The shaft drives the two pistons of a belt-driven air compressor at 720 rpm. Positions run along its axis from the front bearing's inner face, positive to the rear.

- Ball bearings 35 × 72 × 17 lie outside 0 and 212 mm.
- Connecting rods, 40 mm bore and 29.6 mm wide, are centred at 50 and 150. Stroke is 76 mm, with the throws opposite.
- A 35 mm seal runs from −32 to −39.
- The flywheel hub has a 1:10 cone, 34.5 mm at −65, and ends at −121. An M12 bolt and washer pull it on. Its keyway takes a 10 × 8 × 45 key and is 19.5 mm deep from the axis.
- Piston loads reach 4.7 kN at 50 and 5.7 kN at 150; mean torque is 49 N m.
- The opposed pistons rock the machine, and the shaft should reduce this.
- It is fitted endwise through a 140 mm bore, in splashed oil.
- 1,000 a year.

Two opposed throws in one piece suit a casting, so the shaft is ductile iron, turned on its own axis and on each crankpin's, then ground. The web faces slope 1.5° so that the pattern draws.

The 5.7 kN load bends the shaft most at its own pin. The rear bearing carries 3.95 kN at 70.5 mm, which is 278 N m. On a 40 mm pin that gives 44 MPa. A sharp corner at the web would at least triple that, to over 130 MPa, so each pin has a 1.5 mm fillet at both ends. With the handbook factor for a stepped shaft, 2.2, the peak is about 97 MPa, half of the 190 MPa or so that a soft ductile iron endures. This is still the part's weak point.

The rods have only 0.2 mm a side and would jam on the fillets. Their designer is therefore asked for a 2 mm chamfer at both ends of each bore, in rod and cap alike. It clears the fillet by 0.35 mm at the nearest point, even when the rod lies against the web.

Counterweights stand on the two outer webs only, where they are farthest apart and work best against the rocking. Their 68 mm radius passes the 140 mm bore with 2 mm to spare all round. They stand back 3 mm from the rods.

The nose ends 2 mm inside the hub, so the washer presses on the hub and draws it up the cone.

The model, in CadQuery:

```python
"""Crankshaft, along y with the rear positive; the front bearing's inner face, 0 in the brief, lies at y = -124."""

import math
import cadquery as cq

M12 = (12, 1.75, 10.2)
GASKET = 1
BELT_Y = -221
FLYWHEEL_HUB = (70, -32, 24)
FLYWHEEL_BORE, TAPER = 34.5, 1 / 10  # the large end of the hub's cone
KEY_W = 10
KEY_H = 8
KEY_L = 45
KEY_SEAT = 6
STROKE = 76
LOW_Y = 26
HIGH_Y = -74
CASE_Y = -18
CASE_L = 240
CASE_PAD = 7
COVER_NOSE = 22
COVER_Y = CASE_L / 2 + CASE_PAD + GASKET
JOURNAL = 35
BEARING_W = 17
CRANKPIN, CRANKPIN_PLAY, CRANKPIN_L, WEB_R, WEB_W, SHAFT_D = 40, 0.06, 30, (38, 29), 24, 44
PIN_FILLET = 1.5  # at both ends of each crankpin; the rods' bores need 2 mm chamfers to clear it
WEIGHT_R, WEIGHT_W, WEIGHT_ARC, WEIGHT_SETBACK = 68, 29, 160, 3  # the counterweights pass through the 140 mm bore
SHOULDERS = (CASE_Y - COVER_Y + COVER_NOSE, CASE_Y + COVER_Y - COVER_NOSE)
CRANK_NECK, CRANK_NOSE, CRANK_TAIL = BELT_Y - FLYWHEEL_HUB[1], BELT_Y - FLYWHEEL_HUB[2] + 2, SHOULDERS[1] + BEARING_W
NOSE_THREAD, CENTRE_HOLE = 27, (5, 6)


def polar(r, degrees):
    return r * math.cos(math.radians(degrees)), r * math.sin(math.radians(degrees))


def slope(degrees):
    return math.tan(math.radians(degrees))


def revolved(*outline):
    """A round body about the y axis from its (radius, y) outline."""
    return cq.Workplane("XY").polyline(outline).close().revolve(360, (0, 0, 0), (0, 1, 0))


def peg(x, y, d, length):
    """A cylinder along y, centred on x, y."""
    return cq.Workplane("XZ", origin=(x, y, 0)).circle(d / 2).extrude(length / 2, both=True)


def drilled(y, way, d, depth):
    """A blind hole that ends in the drill's point."""
    return revolved((0, y), (d / 2, y), (d / 2, y + way * depth), (0, y + way * (depth + 0.3 * d)))


def tapped(y, way, thread, depth):
    """A blind thread, drilled three pitches deeper."""
    d, pitch, drill = thread
    return drilled(y, way, drill, depth + 3 * pitch).union(
        revolved((0, y), (d / 2, y), (d / 2, y + way * depth), (0, y + way * depth))
    )


def teardrop(r0, reach, r1):
    """The outline around a circle r0 at the origin and a circle r1 at reach on its left."""
    angle = 180 - math.degrees(math.acos((r0 - r1) / reach))
    (ax, ay), (bx, by) = polar(r0, angle), polar(r1, angle)
    return (
        cq.Workplane("XY")
        .moveTo(ax, ay)
        .lineTo(bx - reach, by)
        .threePointArc((-reach - r1, 0), (bx - reach, -by))
        .lineTo(ax, -ay)
        .threePointArc((r0, 0), (ax, ay))
        .close()
    )


def ridged(middle, side, floor):
    """A block on floor whose top slopes from middle, on the x axis, to side, at STROKE from it."""
    return (
        cq.Workplane("YZ")
        .polyline([(0, middle), (-STROKE, side), (-STROKE, floor), (STROKE, floor), (STROKE, side)])
        .close()
        .extrude(STROKE, both=True)
    )


def cone(depth):
    """The radius of the flywheel's seat, depth from the hub's inner end."""
    return (FLYWHEEL_BORE - TAPER * depth) / 2


THROWS = [(STROKE / 2, LOW_Y), (-STROKE / 2, HIGH_Y)]
KEY_Y = (CRANK_NECK + CRANK_NOSE) / 2


def crank_web(x, y, side):
    """The web on one side of the crankpin at x, y; an outer web has a counterweight, which stands back from the rod. The faces slope, for draft."""
    outer, lean = x * side > 0, STROKE * slope(1.5)
    width = WEIGHT_W if outer else WEB_W
    web = teardrop(WEB_R[0], STROKE / 2, WEB_R[1]).extrude(width)
    if outer:
        weight = (
            cq.Workplane("XY")
            .lineTo(*polar(WEIGHT_R, -WEIGHT_ARC / 2))
            .threePointArc((WEIGHT_R, 0), polar(WEIGHT_R, WEIGHT_ARC / 2))
            .close()
            .extrude(width)
            .union(web)
            .edges("|Z")
            .filter(lambda e: e.Center().x > 0 and abs(e.Center().y) > 1)
            .fillet(6)
            .cut(ridged(WEIGHT_SETBACK, WEIGHT_SETBACK + lean, -1))
        )
        web = weight.union(web)
    web = web.intersect(ridged(width, width - lean, 0))
    place = cq.Plane(
        origin=(0, y + side * CRANKPIN_L / 2, 0),
        xDir=(1 if x < 0 else -1, 0, 0),
        normal=(0, side, 0),
    )
    return cq.Workplane(obj=web.val().moved(cq.Location(place)))


def shaft_ends():
    """(radius, y) of the front and the rear end, each from its tip to its bearing's shoulder; the flywheel's cone runs out into the seal's land."""
    front, rear = SHOULDERS
    seat, land, tip = JOURNAL / 2 + 0.005, JOURNAL / 2 - 0.02, cone(CRANK_NECK - CRANK_NOSE - 1)
    return ([(tip - 1, CRANK_NOSE), (tip, CRANK_NOSE + 1), (land, CRANK_NECK + (2 * land - FLYWHEEL_BORE) / TAPER),
             (land, front - BEARING_W - 1), (seat, front - BEARING_W), (seat, front), (SHAFT_D / 2, front)],
            [(seat - 1, CRANK_TAIL), (seat, CRANK_TAIL - 1), (seat, rear), (SHAFT_D / 2, rear)])


front, rear = shaft_ends()
shaft = revolved((0, CRANK_NOSE), *front, *rear[::-1], (0, CRANK_TAIL))
for x, y in THROWS:
    shaft = (
        shaft.cut(peg(0, y, SHAFT_D + 1, CRANKPIN_L))
        .union(crank_web(x, y, -1))
        .union(crank_web(x, y, 1))
        .union(peg(x, y, CRANKPIN - CRANKPIN_PLAY, CRANKPIN_L))
    )

pin_ends = shaft.edges("%CIRCLE").filter(lambda e: abs(e.radius() - (CRANKPIN - CRANKPIN_PLAY) / 2) < 0.001)
shaft = pin_ends.fillet(PIN_FILLET)

keyway = (
    cq.Workplane("YZ", origin=(FLYWHEEL_BORE / 2 - KEY_SEAT, KEY_Y, 0))
    .slot2D(KEY_L, KEY_W)
    .extrude(KEY_H)
)
shaft = (
    shaft.cut(keyway)
    .cut(tapped(CRANK_NOSE, 1, M12, NOSE_THREAD))
    .cut(drilled(CRANK_TAIL, -1, *CENTRE_HOLE))
)

result = shaft
```
